- The knob by which a padlock's bolt is drawn out. It also stops the bolt when pushed home.
- Datum: end face of the lock's body, 29 mm wide and 26.8 mm high in the middle, sloping to 18 mm high at the sides, centred on the bolt axis. The knob lands on it.
- The bolt's flat stem stands 7 mm out of that face: 4 mm thick, from 3 mm below to 6.5 mm above the axis, with all its edges bevelled 0.4 mm.
- An upright catch, 12 mm wide with lower corners of 2.5 mm radius, stands 1.5 mm out of the face. It starts 8 mm below the axis and runs up past the knob.
- A fixed bar passes 34.5 mm above the axis, so fingers need room beneath it.
- Load: a 1 kN pull, straight out.
- It should give a good hold to oily fingers and look like old ironwork.
- Kept under a roof. 60 a year.

Steps and notches give the look. They give oily fingers little hold, as the steps narrow toward the pull and the notches run along it. The hold is behind the flange: its corners stand some 6 mm clear of the body's sloping top and bottom, and fingertips hook behind them. I mill the knob from square mild steel bar, with every step smaller than the one below, so that a cutter reaches all of them from one side.

The flange is 31.5 mm square and 2.5 mm thick. It overlaps the body's sides by 1.25 mm, so it lands on the whole face. Four tiers follow, from 24 down to 16.5 mm square, each 2.5 mm thick with a 0.5 mm groove under it, cut with a thin disc cutter, and round notches 0.6 mm deep. A rounded cap with a low button ends it, 14.9 mm out. The top edge stays almost 19 mm below the bar.

The back has a channel 1.5 mm deep for the catch and a slot 7 mm deep, in which the stem bottoms. Both leave 0.05 mm a side for copper brazing. Between the channel and the bevel at the stem's end, the stem's two sides give 2 × 8 × 5.1 = 82 mm² of joint: 12 MPa at 1 kN.

CAD program (FreeCAD, mm):

```python
"""Head."""

import FreeCAD as App
import Part
from FreeCAD import Vector

NOTCH_D, NOTCH_DEPTH, NOTCH_PITCH = 1.5, 0.6, 2.8  # round-bottomed file notches
BRAZE_GAP = 0.1
NECK_W, NECK_R, EYE_FOOT, EYE_SUNK = 12, 2.5, 8, 1.5  # of the catch, whose foot is let into the flange
FLANGE, FLANGE_T = 31.5, 2.5
TIERS, TIER_T, TIER_R, TIER_GROOVE = (24, 21.5, 19, 16.5), 2.5, 1, 0.5
CAP, CAP_H, CAP_EDGE_R, CAP_R = 13.5, 2, 1.5, 4.5
BUTTON_D, BUTTON_H = 7, 0.4
HEAD_L = FLANGE_T + len(TIERS) * TIER_T + CAP_H
STEM_T = 4
STEM_BOTTOM = -3
STEM_TOP = 6.5
SOCKET_L, SLOT_INSET = 7, 0.75  # the stem's flat end keys catch and knob, and bottoms in the knob

X_AXIS = Vector(1, 0, 0)


def tier_notches(x, size, thick):
    """Cutters round one square tier of the head."""
    count, out = int(size / NOTCH_PITCH) - 1, size / 2 + NOTCH_D / 2 - NOTCH_DEPTH
    row = [(i - (count - 1) / 2) * size / (count + 1) for i in range(count)]
    side = [Part.makeCylinder(NOTCH_D / 2, thick, Vector(x, v, out), X_AXIS) for v in row]
    return [notch.rotated(Vector(0, 0, 0), X_AXIS, angle) for angle in (0, 90, 180, 270) for notch in side]


def rounded_block(corner, thick, width, height, radius):
    """A block with its four edges along X rounded."""
    block = Part.makeBox(thick, width, height, corner)
    edges = [e for e in block.Edges if abs(e.tangentAt(e.FirstParameter).x) > 0.9]
    return block.makeFillet(radius, edges)


def rounded_square(x, size, thick, radius):
    """A square block with rounded corners, standing on the plane at x."""
    return rounded_block(Vector(x, -size / 2, -size / 2), thick, size, size, radius)


def notched_tier(x, size, thick):
    """One square tier with file notches all round."""
    return rounded_square(x, size, thick, TIER_R).cut(tier_notches(x, size, thick))


def eye_channel(play):
    """The room for the catch's foot, open toward the bar."""
    width = NECK_W + 2 * play
    corner = Vector(0, -width / 2, -EYE_FOOT - play)
    return rounded_block(corner, EYE_SUNK, width, FLANGE, NECK_R + play)


def stem_slot():
    """The room for the stem's end in the head."""
    middle = (STEM_BOTTOM + STEM_TOP) / 2
    r = (STEM_T + BRAZE_GAP) / 2
    top = STEM_TOP - SLOT_INSET
    bottom = 2 * middle - top
    outline = Part.Wire([
        Part.LineSegment(Vector(0, r, bottom), Vector(0, r, top)).toShape(),
        Part.Arc(Vector(0, r, top), Vector(0, 0, top + r), Vector(0, -r, top)).toShape(),
        Part.LineSegment(Vector(0, -r, top), Vector(0, -r, bottom)).toShape(),
        Part.Arc(Vector(0, -r, bottom), Vector(0, 0, bottom - r), Vector(0, r, bottom)).toShape(),
    ])
    return Part.Face(outline).extrude(Vector(SOCKET_L, 0, 0))


head = notched_tier(0, FLANGE, FLANGE_T)
x = FLANGE_T
for size in TIERS:
    head = head.fuse(rounded_square(x, size - 2 * NOTCH_DEPTH, TIER_GROOVE, TIER_R))
    head = head.fuse(notched_tier(x + TIER_GROOVE, size, TIER_T - TIER_GROOVE))
    x += TIER_T

cap = rounded_square(x, CAP, CAP_H, CAP_R)
cap_top = max(cap.Faces, key=lambda f: f.CenterOfMass.x)
cap = cap.makeFillet(CAP_EDGE_R, cap_top.Edges)
button = Part.makeCylinder(BUTTON_D / 2, BUTTON_H, Vector(HEAD_L, 0, 0), X_AXIS)
head = head.fuse(cap).fuse(button)

head = head.cut(eye_channel(BRAZE_GAP / 2)).cut(stem_slot())

result = head
Part.show(result)
```
